This servo wheel must turn round a fixed post while its teeth sit well below the pinion that it drives. Heights are from the top face of the neighbouring wheel underneath. The driver has 12 teeth, module 0.3, 20 degrees, shift +0.4, at 9.0 mm centres from 0 to 2.6; it pushes with 33 N at stall and 8 N for long periods, and the ratio is 4:1. Another pinion, 6.6 mm across and on the driver's axis, hangs over the rim from 2.65 up. The post, on the wheel's own axis, is 6.2 mm across and ends at 4.95. Above it the driven pinion has a toothed stub, of 12 teeth like the driver's but 4.0 mm across, from 5.0 to its shoulder at 6.5. A further wheel passes at 7.05. The gears float 0.2 mm endwise, in grease. 20,000 are made a year.

A flat disc can't reach both the driver, down beside the post, and the stub above it. So the wheel is a cup, 5.9 mm high, with its teeth round the open rim and the stub's hole in its roof.

The bore is 7.0 mm, 0.4 mm clear of the post all round. The outside is 8.8, which leaves a 0.9 mm wall. The roof is 1.4 mm thick and fills the stub up to its shoulder.

The rim has 48 teeth, shifted -0.4 to keep the 9.0 mm centres. A face of 1.5 mm stays 0.6 mm above the wheel below and 0.55 under the pinion above. With 8 N on it the contact stress is about 650 MPa. Tempered 42CrMo4 lasts at 750, so no hardening follows to distort the thin cup.

It is turned from bar, broached in the roof and hobbed on the rim. The hole takes the stub's teeth with 0.02 mm of press; the flanks carry the torque.

CAD program (CadQuery, mm):

```python
"""Second wheel. It stands on its open rim at z = 0, which is 0.6 above the top face of the wheel underneath."""

import math
import cadquery as cq

LEAD_IN = 0.3


class Gear:
    def __init__(self, module, teeth, shift, tip_d, face, backlash):
        self.module, self.teeth, self.shift = module, teeth, shift
        self.tip_d, self.face = tip_d, face
        self.backlash = backlash  # its teeth are this much thin, most where the output feels it least


PRESSURE_ANGLE = 20
SECOND_WHEEL = Gear(0.3, 48, -0.4, 14.75, 1.5, 0.04)
SECOND_PINION = Gear(0.3, 12, 0.4, 4.4, 3.4, 0.015)


class Stub:
    """A pinion's shortened teeth, which are pressed into the broached hole of its wheel."""

    def __init__(self, d, pilot):
        self.d, self.pilot = d, pilot


SMALL_STUB = Stub(4.0, 3.4)
STUB_PRESS = 0.02
BREAK = 0.1
CUP_D, CUP_BORE, CUP_H, CUP_TOP_T = 8.8, 7.0, 5.9, 1.4


def polar(r, angle):
    return r * math.cos(angle), r * math.sin(angle)


def half_tooth(gear, r):
    """Half the angle that a tooth takes up at radius r."""
    angle, pitch_r = math.radians(PRESSURE_ANGLE), gear.module * gear.teeth / 2
    roll = math.acos(min(pitch_r * math.cos(angle) / r, 1))
    thick = gear.module * (math.pi / 2 + 2 * gear.shift * math.tan(angle)) - gear.backlash
    return thick / (2 * pitch_r) + math.tan(angle) - angle - math.tan(roll) + roll


def toothed_outline(gear):
    """Involute teeth with round roots, a little longer than their blank."""
    pitch_r, step = gear.module * gear.teeth / 2, 2 * math.pi / gear.teeth
    root_r, tip_r = pitch_r - gear.module * (1.25 - gear.shift), gear.tip_d / 2 + 0.01
    foot_r = max(pitch_r * math.cos(math.radians(PRESSURE_ANGLE)), root_r + gear.module / 4)
    radii = (foot_r, (foot_r + tip_r) / 2, tip_r)
    outline = cq.Workplane("XY").moveTo(*polar(foot_r, -half_tooth(gear, foot_r)))
    for k in range(gear.teeth):
        rising = [polar(r, k * step - half_tooth(gear, r)) for r in radii]
        falling = [polar(r, k * step + half_tooth(gear, r)) for r in radii[::-1]]
        next_foot = polar(foot_r, (k + 1) * step - half_tooth(gear, foot_r))
        outline = (
            outline.threePointArc(rising[1], rising[2])
            .threePointArc(polar(tip_r, k * step), falling[0])
            .threePointArc(falling[1], falling[2])
            .threePointArc(polar(root_r, (k + 0.5) * step), next_foot)
        )
    return outline.close()


def stub_hole(pinion, stub):
    """Corners of the broach that cuts a wheel's hole for the stub of its pinion."""
    inner, outer = stub.pilot / 2, (stub.d - STUB_PRESS) / 2
    flank = [(r, half_tooth(pinion, r)) for r in (inner, (inner + outer) / 2, outer)]
    tooth = [(r, -half) for r, half in flank] + [(outer, 0)] + flank[::-1] + [(inner, math.pi / pinion.teeth)]
    return [polar(r, 2 * math.pi * k / pinion.teeth + turn) for k in range(pinion.teeth) for r, turn in tooth]


def chamfered(d, length, chamfer=BREAK):
    return [(d / 2 - chamfer, 0), (d / 2, chamfer), (d / 2, length - chamfer), (d / 2 - chamfer, length)]


CUP_CONTOUR = chamfered(SECOND_WHEEL.tip_d, SECOND_WHEEL.face) + [(CUP_D / 2, SECOND_WHEEL.face), (CUP_D / 2, CUP_H - LEAD_IN), (CUP_D / 2 - LEAD_IN, CUP_H)]


def hobbed(gear, section):
    """A turned blank with the gear's teeth cut along it."""
    blank = cq.Workplane("XZ").polyline(section).close().revolve(360, (0, 0, 0), (0, 1, 0))
    return blank.intersect(toothed_outline(gear).extrude(max(z for _, z in section)))


def broached_wheel(wheel, section, pinion, stub):
    broach = cq.Workplane("XY").polyline(stub_hole(pinion, stub)).close().extrude(max(z for _, z in section))
    return hobbed(wheel, section).cut(broach)


r, roof = SMALL_STUB.pilot / 2, CUP_H - CUP_TOP_T
inside = [(r + BREAK, CUP_H), (r, CUP_H - BREAK), (r, roof), (CUP_BORE / 2, roof), (CUP_BORE / 2, BREAK), (CUP_BORE / 2 + BREAK, 0)]

result = broached_wheel(SECOND_WHEEL, CUP_CONTOUR + inside, SECOND_PINION, SMALL_STUB)
```
